- A 26 mm cable bundle passes through a hollow motor shaft turning at up to 2,133 rpm. This part keeps the two apart.
- It turns with the robot's next link, up to ±210° at 80°/s, not with the shaft.
- Heights from the reducer's output face, positive toward the link:
  - Held in a steel hub: bore 49.5 H7 from −3 to +15 mm, ending at a shoulder with a 46 mm bore.
  - Shaft bore: Ø52, down to −176 mm.
  - Far end guided on a still plastic nozzle, Ø46.2, from −166 to −177 mm, where a floor closes the space.
- Load: only the rubbing and side pull of the cables.
- Dry interior, 0 to 40 °C. 1,600 a year.

There are only 3 mm of radius between the 46 mm cable passage and the 52 mm shaft. A tube of 50 × 2 mm uses 2 mm and leaves a 1 mm gap to the fast shaft. A plastic tube this thin would flex more over its 191 mm length, so I use stainless steel, which also needs no coating.

Sawn tube already has nearly the whole form. Only the ends need accuracy. The top is turned to 49.56 mm, nominally 0.06 mm over the hub's bore, and pressed in up to the shoulder. The tail is bored to 46.5 mm, which gives 0.3 mm of play on the plastic nozzle: enough to turn freely, and little enough to keep the tube off the shaft. It stops 1 mm short of the nozzle's floor. A chamfer leads it onto the nozzle, and all edges are deburred, since cables are drawn past them.

CAD program (CadQuery, mm):

```python
"""Cable sleeve 58. Pressed into the steel hub, which is part of a torque sensor; its tail runs on the plastic nozzle, which is part of the tail cap.
z = 0 lies 36 mm below the reducer's output face; z points toward the link."""

import cadquery as cq

PRESS = 0.06
LEAD = 0.5  # lead-in chamfer
PILOT = 3  # length of a spigot

sleeve = (50, 2)  # diameter, wall
bearing = (60, 78, 10)  # bore, diameter, width
brake = (150, 20)  # diameter, length
reader = (14, 30, 9)  # radial, across, high

SLEEVE_SKIM = 0.5
BUSH_SEAT = 4
CAP_SPIGOT = 1.2
WELL = 5  # depth of the recess in the hub in which boards and bush stand

depth = 50
output = (156, 36)  # diameter, height
stator = (150, 28, 7.5, 116)  # diameter, stack, end winding, bore
web = 24

tail_bore = sleeve[0] - 2 * sleeve[1] + SLEEVE_SKIM
sleeve_seat = sleeve[0] - SLEEVE_SKIM

stack_top = -depth - 4 - stator[2]
stack_end = stack_top - stator[1]
floor = stack_end - stator[2] - 1
back = floor - bearing[2] - 3
brake_end = back - brake[1]
end = brake_end - reader[2]
web_top = output[1] + web
well_z = web_top - WELL
sleeve_top = well_z - BUSH_SEAT


def sleeve_steps(output, brake_end):
    """Where the turned seat for the sensor begins, and where the bored seat for the tail cap ends."""
    return output[1] - PILOT - 1, brake_end + CAP_SPIGOT + 1


step, bored = sleeve_steps(output, brake_end)
outer, inner, seat, tail = sleeve[0] / 2, sleeve[0] / 2 - sleeve[1], (sleeve_seat + PRESS) / 2, tail_bore / 2

result = (
    cq.Workplane("XZ")
    .polyline([
        (tail + LEAD, end),
        (outer, end),
        (outer, step - 1),
        (seat, step),
        (seat, sleeve_top - 0.3),
        (seat - 0.3, sleeve_top),
        (inner, sleeve_top),
        (inner, bored + 1),
        (tail, bored),
        (tail, end + LEAD),
    ])
    .close()
    .revolve(360, (0, 0, 0), (0, 1, 0))
)
```
